- Shell of the electrical cabinet on a press's right side. Separate plates close its top and bottom; a door closes the side away from the frame.
- Datum: the frame's side, the shell's front face, its mid-height.
- Frame: M8 threads 50 and 350 behind the front face, 210 above and below the middle. An earth screw in the frame, 200 behind and 210 below, must be reached from inside.
- Inside, on the frame side: three mounting rails, 290 long, at heights 140, 0 and -140. Each has two M5 studs, 82 and 348 behind the front. Another M5 earth stud sits 110 behind, 200 below. The deepest unit stands 115 off the face it is mounted on.
- Front: lamp, selector, start and emergency stop, for 22.5 holes, 45 deep behind. A 30 wide rail stands 45 in front, from 70 to 100 out.
- Door: foam-sealed, hung on two hinges welded to the front face at its outer edge, and held by two M6 screws 380 behind the front, 165 above and below the middle.
- At most 250 out from the frame. Indoors. 360 a year.

One sheet can form back, front, rear and both door lips, so there are no upright seams to weld. I use DC01, 2 thick, laser cut flat with all its holes, then bent four times, and powder coated after welding. It measures 400 x 166 x 496.

The 166 depth leaves 47 between the deepest unit and the lips for wiring. The lips are 30 wide: they stiffen the open side and give the foam a flat seat. The rear one also holds two clinch nuts, in 8.75 holes, for the door screws.

The rail in front of the panel decides the buttons' places. They sit in two columns, 50 and 120 out from the frame, one each side of it, and in two rows 70 apart. The stop's 40 mm head just reaches the rail's edge line.

A 24 window in the back lets the earth lug sit on the frame itself. Four 9 mm holes take the M8 screws.

CAD program (FreeCAD, mm):

```python
"""Cabinet."""

import FreeCAD as App
import Part
from FreeCAD import Vector

SHEET_T = 2
SHEET_R = 2.5
CABINET_L = 400
CABINET_H = 496
CABINET_D = 166
CABINET_LIP = 30
CABINET_HOLES, CLINCH_HOLE = (300, 420), 8.75
BUTTONS = {"Lamp": (50, 110), "Selector": (120, 110), "Start": (50, 40), "Stop": (120, 40)}
BUTTON_HOLE = 22.5
HINGE_ZS = (-165, 165)
DOOR_SCREW_Y = 380
DIN_Y, DIN_L, DIN_ZS = 215, 290, (140, 0, -140)  # EN 60715 rail 35 x 7.5
EARTH_AT = (110, -200)
FRAME_EARTH = (200, -210)
EARTH_WINDOW = 24
CLEAR = {4: 4.5, 5: 5.5, 6: 6.6, 8: 9, 10: 11, 12: 13.5}


def grid(pitch):
    return [(x * pitch[0] / 2, y * pitch[1] / 2) for x, y in ((-1, -1), (1, -1), (1, 1), (-1, 1))]


def bore(points, d, normal):
    """Cutters through one sheet, from the points along its normal."""
    return [Part.makeCylinder(d / 2, SHEET_T, point, normal) for point in points]


def rounded_box(length, width, height, corner, radius):
    """Box with its upright edges rounded."""
    box = Part.makeBox(length, width, height, corner)
    upright = [e for e in box.Edges if abs(e.Vertexes[0].Z - e.Vertexes[-1].Z) > height / 2]
    return box.makeFillet(radius, upright)


DIN_STUDS = [(DIN_Y + k * (DIN_L / 2 - 12), z) for z in DIN_ZS for k in (-1, 1)]

inside = rounded_box(
    CABINET_D - 2 * SHEET_T,
    CABINET_L - 2 * SHEET_T,
    CABINET_H,
    Vector(SHEET_T, SHEET_T, -CABINET_H / 2),
    SHEET_R,
)
opening = Part.makeBox(
    4 * SHEET_T,
    CABINET_L - 2 * CABINET_LIP,
    CABINET_H,
    Vector(CABINET_D - 2 * SHEET_T, CABINET_LIP, -CABINET_H / 2),
)
cabinet = (
    rounded_box(CABINET_D, CABINET_L, CABINET_H, Vector(0, 0, -CABINET_H / 2), SHEET_R + SHEET_T)
    .cut(inside)
    .cut(opening)
)

wall = [Vector(x, 0, z) for x, z in BUTTONS.values()]
corners = [Vector(0, CABINET_L / 2 + y, z) for y, z in grid(CABINET_HOLES)]
studs = [Vector(0, y, z) for y, z in DIN_STUDS + [EARTH_AT]]
lips = [Vector(CABINET_D - SHEET_T, DOOR_SCREW_Y, z) for z in HINGE_ZS]

along_x = Vector(1, 0, 0)
along_y = Vector(0, 1, 0)

result = cabinet.cut(
    bore(wall, BUTTON_HOLE, along_y)
    + bore(corners, CLEAR[8], along_x)
    + bore(studs, 5, along_x)
    + bore([Vector(0, *FRAME_EARTH)], EARTH_WINDOW, along_x)
    + bore(lips, CLINCH_HOLE, along_x)
)
Part.show(result)
```
